- Joins a fixed eccentric to the pull rod of a spring counterbalance, inside a robot's upper arm.
- Datum: the eccentric's centre, with x along the pull rod.
- On the eccentric sits a sealed bearing, 120 x 150 x 16 mm, centred on the link's middle plane. It enters the link from the outer side and has to be secured from that side.
- The pull rod is 20 mm thick and ends in an M16 stud 20 mm long. Its shoulder seats at x = 126.
- A spring seat comes as close as x = 128. Two screw heads, 18 across and 12 high, hang under it, 53 mm to each side of the rod.
- Pull: 8.9 kN at rest, 19.3 kN at the end of travel. The link swings 137.5° each way.
- Closed, dry space. 400 a year.

This is a flat part in plain tension, so I mill it from C45, 25 mm thick. The eye is 184 mm across. Each side of it leaves about 435 mm² beside the bearing, so 19.3 kN gives a mean of 22 MPa, with room for the ring's bending.

The bearing seat is bored from the outer side only. It stops at a lip 4.5 mm thick, and a groove of 152.8 mm takes a snap ring on the open side. The bearing then sits in the middle plane, in line with the rod, and the pull doesn't twist the link.

At the top the link narrows from 160 mm to a flat of about 30. A square top would run into the two screw heads, which reach down to x = 116; the slopes pass them by about 6 mm. The M16 thread is 23 mm deep, so the stud can't bottom before its shoulder is tight.

The part in CadQuery (millimetres):

```python
"""Spring link."""

import math
import cadquery as cq

PITCH = {3: 0.5, 4: 0.7, 5: 0.8, 6: 1, 8: 1.25, 10: 1.5, 12: 1.75, 16: 2}
LEAD = 0.5  # lead-in chamfer
EASY = 0.02  # added to a large H7 bearing bore
CRANK = 32  # throw of the fixed eccentric
CRANK_BEARING = (120, 150, 16)
LINK_RING = (144.8, 152.8, 2.5)
LINK_EYE, LINK_THICK, YOKE_TOP = 184, 25, 158
YOKE_HALF, YOKE_NECK, YOKE_DROP = 80, 22, 48  # half widths of its shoulders and its top, and the height between them
ROD_STUD = (16, 20)


def top(z):
    return cq.Workplane("XY", origin=(0, 0, z))


def tapped(x, thread, depth):
    """A blind tapped hole with its pilot drill, running down -x from x."""
    pitch = PITCH[thread]
    r, drill = thread / 2, (thread - pitch) / 2
    deep = depth + 2 * pitch
    return (
        cq.Workplane("XY")
        .polyline([
            (x, 0),
            (x, r),
            (x - depth, r),
            (x - depth, drill),
            (x - deep, drill),
            (x - deep - drill * math.tan(math.radians(20)), 0),
        ])
        .close()
        .revolve(360, (0, 0, 0), (1, 0, 0))
    )


crown = YOKE_TOP - CRANK
side = [(0, YOKE_HALF), (crown - YOKE_DROP, YOKE_HALF), (crown, YOKE_NECK)]
yoke = (
    cq.Workplane("XY")
    .polyline([(x, -y) for x, y in side] + side[::-1])
    .close()
    .extrude(LINK_THICK / 2, both=True)
)
link = (
    cq.Workplane("XY")
    .circle(LINK_EYE / 2)
    .extrude(LINK_THICK / 2, both=True)
    .union(yoke)
    .edges("|Z")
    .filter(lambda e: abs(e.Center().y) > 1)
    .fillet(20)
)

# its floor centres the bearing on z = 0
bore = CRANK_BEARING[1] + EASY
link = (
    link
    .cut(top(-LINK_THICK).circle((CRANK_BEARING[1] - 6) / 2).extrude(2 * LINK_THICK))
    .cut(top(-CRANK_BEARING[2] / 2).circle(bore / 2).extrude(LINK_THICK))
    .faces(">Z")
    .edges()
    .filter(lambda e: e.geomType() == "CIRCLE" and abs(e.radius() - bore / 2) < 0.001)
    .chamfer(LEAD)
)

# groove for the retaining ring
link = link.cut(top(CRANK_BEARING[2] / 2).circle(LINK_RING[1] / 2).extrude(LINK_RING[2] + 0.1))

link = link.cut(tapped(crown, ROD_STUD[0], ROD_STUD[1] + 3))

result = link
```
